A small robot car built on an 8 mm pin-and-beam grid has a lower and an upper frame at each end. This part ties the two levels together on the car's flank.

Seen from the side, with the upper pin at (0, 0), x toward the car's middle and y up:
- Upper frame: one snap pin at (0, 0).
- Lower frame: snap pins at (32, −32) and (48, −32).
- All pins suit 4.9 mm holes, with a 5.75 mm collar that sinks 0.75 mm into each part. A 5.25 mm lip catches behind the hole's far edge, 7.1 mm from the collar's middle, and the tip ends at 7.9 mm.
- A motor housing stands in the same layer: a round nose of 11.95 mm radius at (24, −16), and a body as high as the nose that runs on to x = 52. Nothing may bear on it.
- Along the pins, 8 mm of depth is free.
- The car may be lifted by one corner: 13 N upward at the upper pin.
- Children reuse the part, so spare length should carry more grid holes and one place that locks a 4.75 mm cross axle.
- Used indoors; 20,000 a year.

The part has to get from the upper pin to the lower row without touching the motor. I run three holes straight down, then a leg at 45°, then seven holes along the bottom. The diagonal's centre line passes 17.0 mm from the motor's axis. Less half the 7.8 mm width and the 11.95 mm housing, 1.1 mm stays free. The bottom row passes 0.15 mm under the housing's body.

The diagonal is 22.6 mm long, no multiple of 8, so it gets a slot instead of holes. The last hole of the bottom row is a cross hole for an axle.

It is injection moulded in ABS, parted at mid-thickness. Both faces are sunk 0.85 mm, for the pins' collars on one side and their lips on the other, and cored between the holes down to a 1.5 mm web, so walls stay near 1 mm and no slide is needed.

Lifted by the corner, the beam sees 13 N × 32 mm = 416 N·mm at the first lower pin. With a section modulus of about 54 mm³ that is 8 MPa, low for ABS.

The model, in FreeCAD:

```python
"""Tie beam. Double-bent beam: three holes down from the origin, a slotted leg at 45 degrees, seven holes along x."""

import math
import FreeCAD as App
import Part
from FreeCAD import Vector

GRID = 8
THICK, WIDE = 7.9, 7.8  # a beam, along and across its holes; the width leaves a rim that ABS fills
HOLE = 4.9
SINK = 0.85
RECESS, POCKET, TUBE_D, WEB = 5.9, 5.6, 6.9, 1.5  # a beam's sunk faces, and the pockets between its holes
DRAFT, FULL_DRAFT = 0.6, 1.2
SOCKET_D, SOCKET_FREE, SOCKET_ARM = 4.67, 4.85, 1.88  # a cross hole is 0.08 tight over one arm and free over the other, so its wall springs oval (9 to 18 MPa)


def polar(radius, degrees, start=Vector(0, 0, 0)):
    return start + Vector(radius * math.cos(math.radians(degrees)), radius * math.sin(math.radians(degrees)), 0)


def wire(curves):
    return Part.Wire([curve.toShape() for curve in curves])


def cross(across, arm, other):
    """Section of a cross hole; other: the size over the arm along y."""
    rx, ry, h = across / 2, other / 2, arm / 2
    x, y = math.sqrt(rx**2 - h**2), math.sqrt(ry**2 - h**2)
    curves = []
    for s in (1, -1):
        curves += [
            Part.Arc(Vector(s * x, -s * h, 0), Vector(s * rx, 0, 0), Vector(s * x, s * h, 0)),
            Part.LineSegment(Vector(s * x, s * h, 0), Vector(s * h, s * h, 0)),
            Part.LineSegment(Vector(s * h, s * h, 0), Vector(s * h, s * y, 0)),
            Part.Arc(Vector(s * h, s * y, 0), Vector(0, s * ry, 0), Vector(-s * h, s * y, 0)),
            Part.LineSegment(Vector(-s * h, s * y, 0), Vector(-s * h, s * h, 0)),
            Part.LineSegment(Vector(-s * h, s * h, 0), Vector(-s * x, s * h, 0)),
        ]
    return wire(curves)


def bar(corners, width):
    """A strip of that width along the corners, with round ends; its bends turn left."""
    r = width / 2
    ways = [(b - a).normalize() for a, b in zip(corners, corners[1:])]
    sides = [Vector(way.y, -way.x, 0) * r for way in ways]
    curves = []
    inner = [corners[0] - sides[0]]
    for k, side in enumerate(sides):
        a, b = corners[k], corners[k + 1]
        curves.append(Part.LineSegment(a + side, b + side))
        if k + 1 < len(sides):
            after = sides[k + 1]
            middle = (side + after).normalize() * r
            inner.append(b - (side + after) * (1 / (1 + side.dot(after) / r**2)))
        else:
            after = side * -1
            middle = ways[k] * r
            inner.append(b - side)
        curves.append(Part.Arc(b + side, b + middle, b + after))
    inner.reverse()
    curves += [Part.LineSegment(p, q) for p, q in zip(inner, inner[1:])]
    start = corners[0]
    curves.append(Part.Arc(start - sides[0], start - ways[0] * r, start + sides[0]))
    return wire(curves)


def gap(a, b, width, tube_d):
    """A strip of that width between the tubes around a and b."""
    h, r = width / 2, tube_d / 2
    way = (b - a).normalize()
    side = Vector(-way.y, way.x, 0) * h
    reach = way * math.sqrt(r**2 - h**2)
    return wire([
        Part.LineSegment(a + reach - side, b - reach - side),
        Part.Arc(b - reach - side, b - way * r, b - reach + side),
        Part.LineSegment(b - reach + side, a + reach + side),
        Part.Arc(a + reach + side, a + way * r, a + reach - side),
    ])


def drafted(section, start, end, degrees):
    """Solid from z = start to z = end, its walls leaning in by that angle; section draws the wire for an inset."""
    inset = abs(end - start) * math.tan(math.radians(degrees))
    first = section(0).translated(Vector(0, 0, start))
    last = section(inset).translated(Vector(0, 0, end))
    return Part.makeLoft([first, last], True, True)


def beam(corners, holes, socket, slot):
    """A beam along its corners, parted at z = 0: holes in sunk faces, cored from both faces between them."""
    top, floor = THICK / 2, THICK / 2 - SINK
    half = drafted(lambda inset: bar(corners, WIDE - 2 * inset), 0, top, DRAFT)
    half = half.cut(drafted(lambda inset: bar(corners, RECESS - 2 * inset), top, floor, FULL_DRAFT))

    # pockets between neighbouring tubes, on either side of the slot
    before = [p for p in holes if p.x < slot[0].x] + [slot[0]]
    after = [slot[1]] + [p for p in holes if p.x > slot[1].x] + [socket]
    pairs = list(zip(before, before[1:])) + list(zip(after, after[1:]))
    half = half.cut([
        drafted(lambda inset: gap(a, b, POCKET - 2 * inset, TUBE_D + 2 * inset), floor, WEB / 2, FULL_DRAFT)
        for a, b in pairs
    ])

    # the holes widen towards the face
    widen = top * math.tan(math.radians(DRAFT))
    cutters = [Part.makeCone(HOLE / 2, HOLE / 2 + widen, top, p) for p in holes]
    cutters.append(drafted(lambda inset: bar(slot, HOLE + 2 * inset), 0, top, DRAFT))
    cutters.append(
        drafted(
            lambda inset: cross(SOCKET_D + 2 * inset, SOCKET_ARM + 2 * inset, SOCKET_FREE + 2 * inset), 0, top, DRAFT
        ).translated(socket)
    )
    half = half.cut(cutters)
    return half.fuse(half.mirror(Vector(0, 0, 0), Vector(0, 0, 1))).removeSplitter()


def row(count, start=(0, 0), way=(1, 0)):
    return [Vector(start[0] + k * GRID * way[0], start[1] + k * GRID * way[1], 0) for k in range(count)]


upright, level = row(3, way=(0, -1)), row(7, (2 * GRID, -4 * GRID))
slot = (polar(GRID, -45, upright[-1]), polar(GRID, 135, level[0]))

result = beam([upright[0], upright[-1], level[0], level[-1]], upright + level[:-1], level[-1], slot)
Part.show(result)
```
